Two windings of a mains transformer, up to 525 V, must be kept apart by at least 10 mm of creepage and three separate layers. The inner winding measures 68.6 x 112.2 mm outside, with 10 mm corners, on a 54 x 94.6 mm tube; it is 58 mm high, centred between flanges 69 mm apart. The outer winding, 65 mm high and 5.6 mm thick, goes directly on this part. On one long-axis end, four leads of the inner winding rise to the upper flange at -26.25, -11.25, -3.75 and 3.75 mm from the centre line. Everything is varnished and reaches about 120 °C. One goes into each of 10,000 transformers a year.

Three layers of 0.2 mm aramid and polyester laminate, wound over the inner winding, give the 0.6 mm wall. The laminate is class F, so it has margin at 120 °C, and varnish soaks in at its edges.

A straight wall between the flanges would leave only 5.5 + 2 = 7.5 mm of creepage, from the two windings' margins. So the laminate is wider than the space, and its fringed edges turn outwards along both flanges as 3.2 mm cuffs. The path round the cuffs becomes 10.7 mm. Slits in line through all three layers would bring it back to 7.5 mm, so the slits end at the fold, 6 mm apart, and those of each layer lie midway between those of the layer beneath. The way through them is then about 7.5 + 3 + 3 = 13.5 mm.

Margin tapes fill the 5.5 mm above and below the inner winding, so the laminate has support to its edges. The upper tape has four gaps, 2.6 mm wide, where the leads rise. They stop at the winding's outline, so the cuff stays whole. Within the gaps the leads depend on their own sleeves.

The part in CadQuery (millimetres):

```python
"""Barrier. Film over the primary, its edges turned outward along both flanges as cuffs; margin tapes with a gap for each lead."""

from math import radians, tan
import cadquery as cq

DRAFT = 0.5
SLOPE = tan(radians(DRAFT))
STACK = 90
BOBBIN_H = 74
TUBE = (54, 94.6, 2)  # width, depth, corner radius
FLANGE_T = 2.5
PITCH = 7.5
COIL_H = BOBBIN_H - 2 * FLANGE_T
PRIMARY, PRIMARY_H = (68.6, 112.2, 10), 58  # seven layers of 57 turns, 1.017 over the enamel, on 0.025 film
BARRIER_T, CUFF_W = 0.6, 3.2  # with the margins, 10.7 of creepage between the windings
LEAD_GAP = 2.6
STROKE = 4
FRONT = [(n - 3.5) * PITCH for n in range(5)]
AJAR = 1.6
WIRED = {0: ("P0", AJAR), 2: ("P475", STROKE), 3: ("P500", AJAR), 4: ("P525", AJAR),
         5: ("S0", AJAR), 7: ("S230", AJAR)}  # an empty pole parts the ends of each winding


def both_sides(half):
    """A symmetric outline from its right half."""
    return [*half, *[(-x, y) for x, y in reversed(half)]]


def grown(outline, layer):
    """A coil's width, depth and corner radius with one more layer on it."""
    width, depth, radius = outline
    return width + 2 * layer, depth + 2 * layer, radius + layer


def drafted_plan(width, depth, radius):
    """Rounded rectangle whose sides draw away from the bobbin's parting line; the coil follows it."""
    corner = width / 2 - depth / 2 * SLOPE
    points = both_sides([(corner, -depth / 2), (width / 2, 0), (corner, depth / 2)])
    return cq.Sketch().polygon([*points, points[0]]).vertices("<Y or >Y").fillet(radius).reset()


def prism(outline, bottom, height):
    """A drafted plan raised from the given level."""
    return cq.Workplane("XY", origin=(0, 0, bottom)).placeSketch(drafted_plan(*outline)).extrude(height)


def make_primary():
    """Outside the windows it is 1.5 deeper than its layers: the sleeved taps and the end run up over the last layer."""
    return prism(PRIMARY, -PRIMARY_H / 2, PRIMARY_H).cut(prism(TUBE, -PRIMARY_H / 2, PRIMARY_H))


cuff = grown(PRIMARY, BARRIER_T + CUFF_W)
lead_gaps = (
    cq.Workplane("XY")
    .pushPoints([(x, -PRIMARY[1] / 2) for n, x in enumerate(FRONT) if n in WIRED])
    .rect(LEAD_GAP, (PRIMARY[1] - STACK) / 2, centered=(True, False))
    .extrude(COIL_H / 2)
    .intersect(prism(PRIMARY, 0, COIL_H / 2))
)

barrier = (
    prism(grown(PRIMARY, BARRIER_T), -COIL_H / 2, COIL_H)
    .union(prism(cuff, -COIL_H / 2, BARRIER_T))
    .union(prism(cuff, COIL_H / 2 - BARRIER_T, BARRIER_T))
    .cut(prism(TUBE, -COIL_H / 2, COIL_H))
    .cut(make_primary())
    .cut(lead_gaps)
)

result = barrier
```
